- What it does: holds the moving end of a hose loop on a knife's slide bar. Four knives per machine, 40 tabs a year.
- Slide bar: upright square tube, 40 mm, 4 mm wall. Datum: its axis, at the height of the hose clamp's middle.
- Hose clamp: a twin block for two 14 mm hoses, 53 mm long and 30 mm wide, held by one M8 bolt through its middle. The bolt's axis is 61 mm outward from the bar's axis and square to the bar's flank.
- The bar travels 300 mm at 0.2 m/s. Drawn in, it brings the datum to 60 mm below the end of the arm's channel, and this part must stay below that channel.
- The hoses may tug with 100 N in any direction.
- Leaves and rain; hoses are changed in the field.

A 100 N tug at 61 mm tries to turn the tab on the bar with 6 N m. One bolt could slip round, so the tab is an L. Its foot runs down the bar's flank with two 9 mm holes for M8, 75 mm apart, which keeps the force at each bolt to about 130 N for any tug in the tab's plane. I bolt it on rather than weld it, so a bent tab can be changed along with its hoses.

The arm is 30 mm wide, the same as the clamp, and ends 90 mm from the bar's axis. The clamp ends at 87.5, so it rests on steel over its whole length. A third 9 mm hole takes the clamp's bolt.

The top edge is only 15 mm above the clamp's middle, and stays 45 mm below the channel. The piece is flat, laser-cut from 6 mm mild steel with rounded corners, and powder coated.

The part in CadQuery (millimetres):

```python
"""Slide hose tab."""

import cadquery as cq

CLEAR = {3: 3.4, 4: 4.5, 5: 5.5, 6: 6.6, 8: 9, 10: 11, 12: 13.5, 14: 15.5}
HOSE_TAB = (110, 30, 6)
HOSE_TAB_NOSE = 29
BAR_X = 60
SLIDE_TAB_BOLTS = (0, -75)
KNIFE_HOSE_X = 121


def make_slide_hose_tab():
    """Bolted to the bar's flank. The bar's axis lies at x = 60, not at the origin; x runs outward, and y up from the middle of the hose clamp."""
    (_, w, t), nose, foot = HOSE_TAB, KNIFE_HOSE_X + HOSE_TAB_NOSE, SLIDE_TAB_BOLTS[1] - HOSE_TAB[1] / 2
    return (
        cq.Workplane("XY")
        .polyline([
            (BAR_X - w / 2, w / 2),
            (nose, w / 2),
            (nose, -w / 2),
            (BAR_X + w / 2, -w / 2),
            (BAR_X + w / 2, foot),
            (BAR_X - w / 2, foot),
        ])
        .close()
        .extrude(t / 2, both=True)
        .edges("|Z and (not >X)").fillet(8)
        .edges("|Z and >X").fillet(4)
        .faces(">Z").workplane(origin=(0, 0, 0))
        .pushPoints([(KNIFE_HOSE_X, 0), *[(BAR_X, z) for z in SLIDE_TAB_BOLTS]])
        .hole(CLEAR[8])
    )


result = make_slide_hose_tab()
```
